- The right half of a small robot's front bumper. It also carries the head.
- Datum: floor under the waist; x right, y to the tail, z up (mm).
- Head block: right cheek at x = 5, from y = -104.5 to -94.5, with a lengthwise groove 1.0 wide and 0.3 deep at z = 73.4. It slides on from the front.
- Brow, a 1.6 mm cross wire: y = -76, z = 75.
- Wing wire, 1.6 mm: starts at (40.4, -85.6, 66.9) and runs along (0.67, 0.72, -0.20).
- To be shielded: a 3 mm eye at x = 16.9, z = 68.9, whose front is at y = -109.
- Load: 10 N from ahead on the front, when the robot meets a wall.
- Foremost limit: y = -120.
- Dry floors, in view. 10 a year.

A wall pushes straight back, so the main leg runs straight back too, from the nose to the brow, and takes the push end-on. It passes the head on the way: 1.6 mm wire sinks 0.18 mm into the 1.0 mm groove, which sets the head's height while it slides on.

At the front the wire turns outward to x = 17, ahead of the eye and 4.5 mm above its middle. Its face is at y = -115.8, so the wall meets wire almost 7 mm before it meets the eye. An obstacle 67 to 72.6 mm high passes under the wire, though, and can still reach the eye; a lower one passes under both. To stop it, a second wire must cross ahead of the eye, 4.5 mm below its middle. From x = 17 the guard's own wire slants back to the wing wire, which gives the bar a second support. With 10 N midway between them, the bar sees 10 x 11.4 / 4 = 28 N mm, or 71 MPa, if both hold firm. The slanting leg gives a little, and annealed 304, which yields at about 205, leaves room for that.

Both ends lie under their neighbours, for laps of 5 mm at the brow and almost 6 mm at the wing. They can be clipped there for brazing.

One stainless wire with four bends, all of 2 mm centreline radius, makes the whole guard.

The model, in build123d:

```python
"""Right guard."""

import math
from build123d import *

WIRE_D = 1.6
WIRE_BEND = 2.0
RAIL_Z = 75.0
BROW_Y = -76.0
PANEL_L, PANEL_W = 66.0, 37.0
WINGS = (  # middle of the right panel's back; its sweep, droop and roll
    ((60.4, -40.5, 63.0), (47.0, 11.5, 16.0)),
    ((60.4, 51.0, 62.5), (47.0, 11.5, 16.0)),
    ((49.0, 102.5, 73.6), (43.5, 17.5, 12.0)),
)
HOOP_INSET = 1.5  # each wing wire is a hoop that runs under its panel's rim
NOSE_Y, GUARD_X = -115.0, 17.0
KNEE_OUT = 13.5
KNEE_LAP = 6.0
BROW_LAP = 7.0
BLOCK_W = 10.0
MOUTH_W = 1.0
NOSE_Z = RAIL_Z - WIRE_D
NOSE_X = BLOCK_W / 2 + math.sqrt(WIRE_D**2 - MOUTH_W**2) / 2


def sided(point, side):
    x, y, z = point
    return Vector(side * x, y, z)


def at(place, *point):
    return (place * Pos(*point)).position


def wing_place(wing, side=1):
    """A wing panel's back; its x runs outward along the panel."""
    middle, (sweep, droop, roll) = WINGS[wing]
    turn = sweep if side > 0 else 180 - sweep
    return Pos(sided(middle, side)) * Rot(Z=turn) * Rot(Y=droop) * Rot(X=side * roll)


def under_wing(wing, along, edge, below=0):
    """A hoop's centre under a long edge of a right panel: edge -1 is the front one."""
    return at(wing_place(wing), along, edge * (PANEL_W / 2 - HOOP_INSET), -WIRE_D / 2 - below)


def guard_path(side):
    """From its lap under the brow, along the head to the nose, and out to lie under the front hoop's knee."""
    knee = -PANEL_L / 2 - KNEE_OUT
    points = [(NOSE_X + BROW_LAP, BROW_Y, NOSE_Z), (NOSE_X, BROW_Y, NOSE_Z), (NOSE_X, NOSE_Y, NOSE_Z), (GUARD_X, NOSE_Y, NOSE_Z)]
    points += [under_wing(0, along, -1, WIRE_D) for along in (knee, knee + KNEE_LAP)]
    return [sided(point, side) for point in points]


points = guard_path(1)
d = WIRE_D
radius = WIRE_BEND

points = [Vector(point) for point in points]
with BuildPart() as rod:
    with BuildLine() as centre:
        if len(points) > 2:
            FilletPolyline(*points, radius=radius)
        else:
            Line(*points)
    with BuildSketch(Plane(points[0], z_dir=points[1] - points[0])) as section:
        Circle(d / 2)
    sweep(section.sketch, centre.line)

result = rod.part
```
